20,000 a year of a part that keeps a ring magnet on the piston of an air gripper.
- On one side lie the piston's hub, 8.85 mm across with a 0.3 mm chamfer, and round it a rubber washer and the magnet, 15 mm outside.
- On the other side lie the rod's 7.4 mm shoulder and a soft bumper ring, 13 mm outside.
- The rod's 5.97 mm spigot passes through. An M3 screw clamps hub, this part and shoulder together with about 1,000 N.
- The bumper presses on it with 141 N when the piston stops.
- The cylinder bore is 16 mm. A 1 mm air inlet in its wall opens beside this part's rim and must not be shut off.
- Switches outside read the magnet, so the field must not be drawn away.

Steel would draw the magnet's field into itself, so the holder is aluminium, 6061-T6, turned and reamed from bar and faced on the second side.

It is a flat ring. The 6 mm bore centres it on the spigot. The 15 mm outside covers the magnet and leaves 0.5 mm all round in the bore, through which air from the inlet gets past.

The clamp bears between the chamfered bore, 6.4 mm, and the 7.4 mm shoulder: 1,000 N/10.8 mm² = 93 MPa, about a third of the alloy's yield strength.

Thickness is 1.6 mm. The bumper's push acts about 1.3 mm outside the hub's edge: 141 × 1.3/(π × 8.25) = 7 N mm per millimetre of edge, which is 17 MPa. Edges are broken by 0.2 mm, so they don't cut the washer or the bumper.

The part in CadQuery (millimetres):

```python
"""Magnet holder."""

import cadquery as cq

EDGE = 0.2  # broken edges
SOCKET_D = 6
KEEPER_D, KEEPER_T = 15, 1.6  # the magnet holder


result = (
    cq.Workplane("XY")
    .circle(KEEPER_D / 2)
    .circle(SOCKET_D / 2)
    .extrude(KEEPER_T)
    .edges("%CIRCLE")
    .chamfer(EDGE)
)
```
